A worm's two taper bearings sit in a sleeve that sets the worm's place along its axis. Please design the sleeve. Positions are from the middle of the mesh, outward.

The housing gives a 56 mm bore from 40, where the oil room ends, to 58 and an M62 x 1.5 thread from 61 to its face at 77.5. A 12 mm wide locking collar runs on the same thread outside. The sleeve must go 4 mm in and 1.5 mm out by hand tool, with oil behind it. A 91 mm wheel turns on a crossing axis 55 mm away, so keep clear of it.

The bearing cups are 47 mm outside, with their backs at 44 and 74.5 and a 6.5 mm spacer ring between them. A cap with a 47 mm nose and an M50 x 1.5 thread from 83 to 93.5 clamps them with about 8 kN. The worm, 33 mm across, goes in from the outer end with its bearings already on. Thrust is 3.5 kN either way. Quantity: 600 a year.

The sleeve has to slide without tilting and screw without binding, so guide and thread are turned in one chucking from C45 tube. The bearing bore is then turned true to the guide.

The guide is 55.97 mm across and starts at 41. Fully in, it reaches 37, where its chamfered nose still clears a full 91 mm cylinder by 0.6 mm. An O-ring groove at 50 holds the oil while the sleeve is turned, with 3 mm of wall left under it.

A 3 mm rib with a 40 mm bore stops the inner cup and lets the worm through. Clamp and thrust together shear it with 11,500 / (π x 47 x 3) = 26 MPa.

The cups slide into a 47.02 mm bore, so the cap can press them together. The outer thread runs to 94, which leaves 12.5 mm outside the housing for the collar when the sleeve is fully in. Slots 6 mm wide in the end take a face spanner.

The part in build123d (millimetres):

```python
"""Adjuster cartridge."""

import math
from build123d import *

EDGE = 0.5
LEAD_IN = (0.5, 1.4)
SEAT_G7 = 0.02  # play of a bearing ring that must slide
PILOT_PLAY = 0.03
GROOVE = {1.5: (1.25, 2), 2: (1.5, 2.7)}  # O-ring cord: depth and width of its groove
WORM_BEARING = (20, 47, 15.25, 14, 12)  # 30204
CUP_SEAT_D = WORM_BEARING[1] + SEAT_G7
CARTRIDGE_START, CUP_Z = 41, 44
ADJUSTER_D = 62
CARTRIDGE_END = 94
GUIDE_D, GUIDE_END, GUIDE_RING_Z, CARTRIDGE_RIB_D = 56, 62, 50, 40
SLOT_W = 6
SLOT_DEPTH = 2
CAP_D = 50
CAP_THREAD_Z = 83
THREAD_RELIEF = 3
CAP_RELIEF = (CAP_D + EDGE, CAP_THREAD_Z - THREAD_RELIEF, CAP_THREAD_Z)
CARTRIDGE_OUTSIDE = [
    (GUIDE_D - PILOT_PLAY, CARTRIDGE_START, LEAD_IN), (GUIDE_D - PILOT_PLAY, GUIDE_END), (ADJUSTER_D, GUIDE_END, 1), (ADJUSTER_D, CARTRIDGE_END, 1)]
CARTRIDGE_INSIDE = [
    (CARTRIDGE_RIB_D, CARTRIDGE_START, EDGE), (CARTRIDGE_RIB_D, CUP_Z), (CUP_SEAT_D, CUP_Z),
    (CUP_SEAT_D, CAP_THREAD_Z - THREAD_RELIEF, (1, 0.6)), (CAP_D, CAP_THREAD_Z - THREAD_RELIEF), (CAP_D, CARTRIDGE_END, 0.2)]


def broken(corners):
    """The points of a closed outline with its chamfers cut. A pair gives a chamfer's two legs."""
    points = []
    for k, (d, z, *size) in enumerate(corners):
        if not size:
            points.append((d, z))
            continue
        legs = size[0] if isinstance(size[0], tuple) else size * 2
        for (d1, z1, *_), leg in zip((corners[k - 1], corners[(k + 1) % len(corners)]), legs):
            share = leg / math.hypot((d1 - d) / 2, z1 - z)
            points.append((d + (d1 - d) * share, z + (z1 - z) * share))
    return points


def outline(outside, inside=None):
    """The points round a turned piece's half section: up the outside and down the inside."""
    inside = inside or [(0, outside[0][1]), (0, outside[-1][1])]
    turned = [(*c[:2], c[2][::-1]) if len(c) > 2 and isinstance(c[2], tuple) else c for c in inside[::-1]]
    return broken(outside + turned)


def half_section(outside, inside=None):
    with BuildSketch(Plane.XZ) as section:
        with BuildLine():
            Polyline([(d / 2, z) for d, z in outline(outside, inside)], close=True)
        make_face()
    return section.sketch


def band(d0, d1, z0, z1):
    """The half section of a plain ring or groove."""
    return half_section([(d1, z0), (d1, z1)], [(d0, z0), (d0, z1)])


def ring_groove(bore, cord, z):
    """Bottom diameter and ends of the groove for an O-ring that seals in that bore."""
    depth, width = GROOVE[cord]
    return bore - 2 * depth, z - width / 2, z + width / 2


def cut_groove(d, z0, z1):
    revolve(band(d, d + 8, z0, z1), Axis.Z, mode=Mode.SUBTRACT)


with BuildPart() as cartridge:
    revolve(half_section(CARTRIDGE_OUTSIDE, CARTRIDGE_INSIDE), Axis.Z)
    cut_groove(*ring_groove(GUIDE_D, 2, GUIDE_RING_Z))
    revolve(band(CAP_D - 1, *CAP_RELIEF), Axis.Z, mode=Mode.SUBTRACT)
    with Locations((0, 0, CARTRIDGE_END)):
        Box(2 * ADJUSTER_D, SLOT_W, 2 * SLOT_DEPTH, mode=Mode.SUBTRACT)

result = cartridge.part
```
